At the wrist end of a plastic prosthetic forearm, a ring is bonded in to carry the hand's coupling and the electrical connector. From its front face as datum: the shell's bore round it widens from 42.2 mm, 15 mm deep, to 42.5 mm at the front; the steel coupling has a sleeve of 37.08 mm, 10.5 mm long, which is pressed in and secured by three 2 mm radial pins 8.6 mm back; the connector, with an 18 mm body and a 30 mm flange, seats 12 mm back on two M2 screws 24 mm apart, one of them 13° anticlockwise of a pin, seen from the front. The joint sees a pull of 245 N, a push of 880 N and sweat; 500 a year.

Coupling and connector must share one axis, so the ring is turned from 6061 aluminium, with both bores and the outside cut in one chucking. It is left bare; how it stands sweat beside the steel coupling has to be tested.

The front bore is 37 mm, an interference of 0.08 mm for the sleeve. The outside is 42 mm, which leaves a wall of 2.5 mm and a glue line of 0.1 mm at the tight end. Two grooves, 2 mm wide and 0.8 mm deep, key the glue. Counting only the 11 mm between and beside them, 880 N shears the bond with 0.6 MPa (880 / (π × 42 × 11)).

A 3 mm web closes the back down to 18.06 mm. It seats the connector's flange, and gives its two M2 threads their length. Thread and pin holes are drilled in a jig.

CAD program (build123d, mm):

```python
"""Lamination ring. Its axis is X, which points to the hand; the front face, the brief's datum, lies at x = -21."""

from build123d import *

X = Vector(1, 0, 0)
Z = Vector(0, 0, 1)
SMALL_PIN_D = 2
DOWEL_PRESS = 0.015
RUN = 0.03
COUPLING_FLANGE = (-21, -18, 23.4)
COUPLING_SLEEVE = (-31.5, 18.5)
COUPLING_PINS = 3
COUPLING_PIN_X = -29.6
LAMINATION_RING = (-36, 21)
LAMINATION_WEB = -33
COAX_BODY = 9
COAX_SCREWS = (-12, 12)
FOREARM = Rot(103, 0, 0)


def turned(profile, mode=Mode.ADD):
    """Revolves a profile (x, radius) about X."""
    return revolve(Face(Wire.make_polygon(profile)), Axis.X, mode=mode)


def hole(at, along, d, depth, **more):
    """A drilled hole; more: tap, tap_depth, pitch, ream, ream_depth, countersink, flat."""
    return dict(at=tuple(Vector(at)), along=tuple(Vector(along)), d=d, depth=depth, **more)


def tapped(at, along, size, length):
    pitch = {1.6: 0.35, 2: 0.4, 2.5: 0.45, 3: 0.5, 6: 1}[size]
    return hole(at, along, round(size - pitch, 2), round(length + 2 * pitch, 2), tap=size, tap_depth=length)


def reamed(at, along, d, length):
    return hole(at, along, round(d - 0.2, 1), length + 0.6, ream=d, ream_depth=length)


def drill(holes):
    for h in holes:
        r, sized = h["d"] / 2, h.get("tap", h.get("ream", 0)) / 2
        length = h.get("tap_depth", h.get("ream_depth", h["depth"]))
        steps = [(-0.5, sized), (length, sized), (length, r)] if sized else [(-0.5, r)]
        if "countersink" in h:
            steps = [(-0.5, h["countersink"] / 2), (0, h["countersink"] / 2), (h["countersink"] / 2 - steps[0][1], steps[0][1]), *steps[1:]]
        steps += [(h["depth"], r), (h["depth"] + (0 if h.get("flat") else 0.6 * r), 0)]
        place = aimed(h["at"], h["along"])
        revolve(place * Face(Wire.make_polygon([(-0.5, 0), *dict.fromkeys(steps)])), Axis(h["at"], h["along"]), mode=Mode.SUBTRACT)


def aimed(at, along):
    """A place whose X runs along a direction."""
    return facing(at, along) * Rot(0, -90, 0)


def facing(at, along):
    """A place whose Z runs along a direction."""
    return Location(Plane(Vector(at), z_dir=Vector(along)))


def point(frame, *p):
    return (frame * Pos(*p)).position


def way(frame, v):
    return point(frame, v) - frame.position


def moved(frame, holes):
    return [dict(h, at=tuple(point(frame, h["at"])), along=tuple(way(frame, h["along"]))) for h in holes]


COUPLING_PIN_WAYS = [Rot(360 * k / COUPLING_PINS, 0, 0) for k in range(COUPLING_PINS)]
RING_GROOVES, RING_GROOVE = (-34, -27), (2, 0.8)  # they key the bond
RING = [(LAMINATION_RING[0], COAX_BODY + RUN), (LAMINATION_RING[0], LAMINATION_RING[1] - 0.5), (LAMINATION_RING[0] + 0.5, LAMINATION_RING[1]),
        *((x + dx * RING_GROOVE[0], LAMINATION_RING[1] - dr * RING_GROOVE[1]) for x in RING_GROOVES for dx, dr in ((0, 0), (0, 1), (1, 1), (1, 0))),
        (COUPLING_FLANGE[0], LAMINATION_RING[1]), (COUPLING_FLANGE[0], COUPLING_SLEEVE[1] + 0.4), (COUPLING_FLANGE[0] - 0.4, COUPLING_SLEEVE[1]), (LAMINATION_WEB, COUPLING_SLEEVE[1]),
        (LAMINATION_WEB, COAX_BODY + RUN + 0.5), (LAMINATION_WEB - 0.5, COAX_BODY + RUN)]
RING_HOLES = [*moved(FOREARM, [tapped((LAMINATION_RING[0], y, 0), X, 2, LAMINATION_WEB - LAMINATION_RING[0] + 1) for y in COAX_SCREWS]),
              *(h for turn in COUPLING_PIN_WAYS for h in moved(turn, [reamed((COUPLING_PIN_X, 0, LAMINATION_RING[1]), -Z, SMALL_PIN_D - DOWEL_PRESS, 3.2)]))]

with BuildPart() as part:
    turned(RING)
    drill(RING_HOLES)

result = part.part
```
